- Supports the forearm on a wheelchair's armrest; people also push themselves up on it.
- Sits on an 18 mm steel tube curved upward in an arc of 600 mm centre-line radius.
- Datum: the tube's centre line.
- Front neighbour: an end cap 50 mm wide, reaching 11 mm below and 17 mm above the centre line, with corner radii of 11 mm below and 14 mm above. The surfaces should run on.
- Behind the cap, 350 mm of the curve is free.
- Lugs welded to the tube's sides are 23 mm wide overall and reach 2 mm above the centre line. A 25 mm wide box hangs under one of the two tubes.
- Load: 400 N downward.
- Sweat, rain, sun, -25 to 50 °C.
- Two per chair: 20,000 a year.

Skin contact and rain call for a soft pad that takes up no water, so it is self-skinning polyurethane, foamed in a shut mould. It needs no sewn cover.

The section repeats the end cap's outline, 50 mm wide and 28 mm high, and follows the tube's 600 mm arc for about 312 mm. The tube lies low in it, which leaves 8 mm of foam above the steel.

A slot 26 mm wide runs along the underside up to 3 mm above the tube's centre. It clears the side lugs and the 25 mm box, so one shape fits both arms. It also lets the pad drop on from above, after welding and coating. Above the slot a round seat rests on the top of the tube, where the pad is glued. The foam beside the slot is 12 mm thick. The rear end is cut at a slope.

CAD program (CadQuery, mm):

```python
"""Arm pad.

The origin is the centre of the tube's arc, 600 mm below its centre line.
The rear end stands at X = 0 with Y up; the pad runs forward to -X."""

from math import cos, radians, sin, sqrt
import cadquery as cq

SLIM = 18
ARM_R = 600
ARM_NOSE = 98.3
PAD_WIDTH = 50
PAD_LOW = -11
PAD_HIGH = 17
PAD_REAR = 68.5
HOLDER = (25, 12, 50)

# The section has a corner radius of its own at each end
half = PAD_WIDTH / 2
low_r, high_r = 11, 14

# Holder slot, open at the bottom, with the round of the arm above it
slot = (HOLDER[0] + 1) / 2
slot_top = 3
arm_x = sqrt((SLIM / 2) ** 2 - slot_top**2)

pad = (
    cq.Workplane(cq.Plane(origin=(0, ARM_R, 0), xDir=(0, 0, 1), normal=(-1, 0, 0)))
    .moveTo(slot, PAD_LOW)
    .lineTo(half - low_r, PAD_LOW)
    .tangentArcPoint((half, PAD_LOW + low_r), relative=False)
    .lineTo(half, PAD_HIGH - high_r)
    .tangentArcPoint((half - high_r, PAD_HIGH), relative=False)
    .lineTo(-half + high_r, PAD_HIGH)
    .tangentArcPoint((-half, PAD_HIGH - high_r), relative=False)
    .lineTo(-half, PAD_LOW + low_r)
    .tangentArcPoint((-half + low_r, PAD_LOW), relative=False)
    .lineTo(-slot, PAD_LOW)
    .lineTo(-slot, slot_top)
    .lineTo(-arm_x, slot_top)
    .threePointArc((0, SLIM / 2), (arm_x, slot_top))
    .lineTo(slot, slot_top)
    .close()
    .revolve(ARM_NOSE - PAD_REAR, (0, -ARM_R), (1, -ARM_R))
)

# Slanted cut across the rear end
front = (
    cq.Workplane(
        cq.Plane(
            origin=(0, ARM_R + PAD_LOW + 4, 0),
            xDir=(0, 0, 1),
            normal=(cos(radians(35)), sin(radians(35)), 0),
        )
    )
    .rect(2 * PAD_WIDTH, 2 * PAD_WIDTH)
    .extrude(PAD_WIDTH)
)

result = pad.cut(front)
```
